- Lid over two air channels inside an actuator's end cover; it is clamped between that cover and the body. x from the middle, to the right as seen from outside the cover; y from the base.
- Cover pocket: 4.2 deep, 65 × 36 about (0, 20), with corners of 2.5 radius, running round bosses of 3.6 radius at the screws (±10.5, 34) and (±27, 5). This part must end flush with the cover's face.
- Switch grooves, 4.5 wide, come in from both sides at y = 11.5 and 25.5, ending round x = ±32.5.
- Air passes at (±26.5, 32.5), (-12.5, 23.75) and (12.5, 13.25), through 3 mm channels.
- Rubber seals press on both faces: a 1.6 cord on the cover's side, 1.5 O-rings on the body's.
- The body's bores at (±17, 18.5), with their seal seats, leave it unsupported over 25.4 mm; 1.0 MPa either way, proof 1.5.
- Two M2 × 6 pan-head screws at (0, 6) and (0, 31) hold it before assembly.
- Make 5,000 a year.

Flat, with a fussy outline: that suits blanking from 5052 sheet. A blanked face isn't good enough to seal on, so both faces are then milled to 4.2 mm, at most 0.03 under. The plate never stands proud and holds the cover off the body.

The outline follows the pocket with 0.15 mm of play, goes round the bosses and is notched for the switch grooves. Its sharp tips are rounded to 0.6.

Four 3 mm holes match the channels and are drilled after facing. The M2 heads, 0.6 high, sit in counterbores 1.2 deep on the body's side, so they can't touch the body.

Over an open bore and its seat the plate works as a disc: 1.25 × 1.5 × 12.7² / 4.2² is about 17 MPa at proof pressure, so bending is no concern.

The model, in build123d:

```python
"""Channel plate. Shuts the end cover's channels, and opens each to one passage and one bore."""

import math
from build123d import *

BODY_W = 70
BODY_H = 40
GROOVE_SPAN = 65
GROOVE_PITCH = 14
BORE_Z = 18.5
PASSAGE_Y = 26.5
PASSAGE_Z = 32.5
CLEAR_M2 = 2.4
HEAD_BORE_M2 = 4
COVER_GROOVE_W = 4.5
TOP_SCREW_AT = (10.5, 34)
LOW_SCREW_AT = (27, 5)
GASKET_ROOM = 2
POCKET_W, POCKET_H, POCKET_R, BOSS_R = 65, 36, 2.5, 3.6
PLATE_T = 4.2  # the plate is faced to +0/-0.03 and its pocket milled to +0.03/-0
PLATE_PLAY, PLATE_TIP_R = 0.15, 0.6
CHANNEL_W = 3
CHANNEL_KNEE_Y = 20.5
CHANNEL_END_Y = 12.5
CHANNEL_WALL, MIDDLE_RIB = 1, 1.5  # metal between a channel and its seal's groove, and between the two grooves
LOOP_W = CHANNEL_W + 2 * CHANNEL_WALL + GASKET_ROOM
CHANNEL_PITCH = LOOP_W + GASKET_ROOM + MIDDLE_RIB
PLATE_SCREW_SPAN = 25
PLATE_SINK = 1.2
SIDES = (-1, 1)


def pair(x, y):
    return [(side * x, y) for side in SIDES]


GROOVES = [at for side in SIDES for at in pair(GROOVE_SPAN / 2, BORE_Z + side * GROOVE_PITCH / 2)]
TOP_SCREWS = pair(*TOP_SCREW_AT)
PLATE_SCREWS = [(0, BORE_Z + side * PLATE_SCREW_SPAN / 2) for side in SIDES]
CHANNELS = [[(side * PASSAGE_Y, PASSAGE_Z), (side * CHANNEL_KNEE_Y, level), (-side * CHANNEL_END_Y, level)]
            for side in SIDES for level in [BORE_Z + side * CHANNEL_PITCH / 2]]
AIR_HOLES = [at for start, _, end in CHANNELS for at in (start, end)]


def sharp_corners(sketch):
    """The vertices at which an outline is not tangent."""
    found = []
    for vertex in sketch.vertices():
        at = Vector(vertex)
        a, b = [edge % end for edge in sketch.edges() for end in (0, 1) if (edge @ end - at).length < 1e-4]
        if abs(a.dot(b)) < 0.999:
            found.append(vertex)
    return found


def switch_notches(width):
    """Opens the four switch grooves to the sides of the current sketch."""
    for y, z in GROOVES:
        SlotCenterPoint((math.copysign(BODY_W / 2, y), z), (y, z), width, mode=Mode.SUBTRACT)


def pocket_outline(inset=0):
    """The end cover's pocket, which passes round the four screw bosses."""
    boss = BOSS_R + inset
    with BuildSketch() as outline:
        with Locations((0, BODY_H / 2)):
            Rectangle(POCKET_W - 2 * inset, POCKET_H - 2 * inset)
        for x, y in TOP_SCREWS:
            SlotCenterPoint((x, BODY_H), (x, y), 2 * boss, mode=Mode.SUBTRACT)
        x, y = LOW_SCREW_AT
        with Locations(pair(BODY_W / 2, 0)):
            RectangleRounded(2 * (BODY_W / 2 - x + boss), 2 * (y + boss), boss, mode=Mode.SUBTRACT)
        fillet(sharp_corners(outline), POCKET_R - inset)
    return outline.sketch


def plate_outline():
    with BuildSketch() as outline:
        add(pocket_outline(PLATE_PLAY))
        switch_notches(COVER_GROOVE_W)
        fillet(sharp_corners(outline), PLATE_TIP_R)
    return outline.sketch


with BuildPart() as plate:
    extrude(plate_outline(), PLATE_T)
    with Locations(AIR_HOLES):
        Hole(CHANNEL_W / 2)
    with Locations(PLATE_SCREWS), Locations(Rot(180, 0, 0)):
        CounterBoreHole(CLEAR_M2 / 2, HEAD_BORE_M2 / 2, PLATE_SINK, PLATE_T)

result = plate.part
```
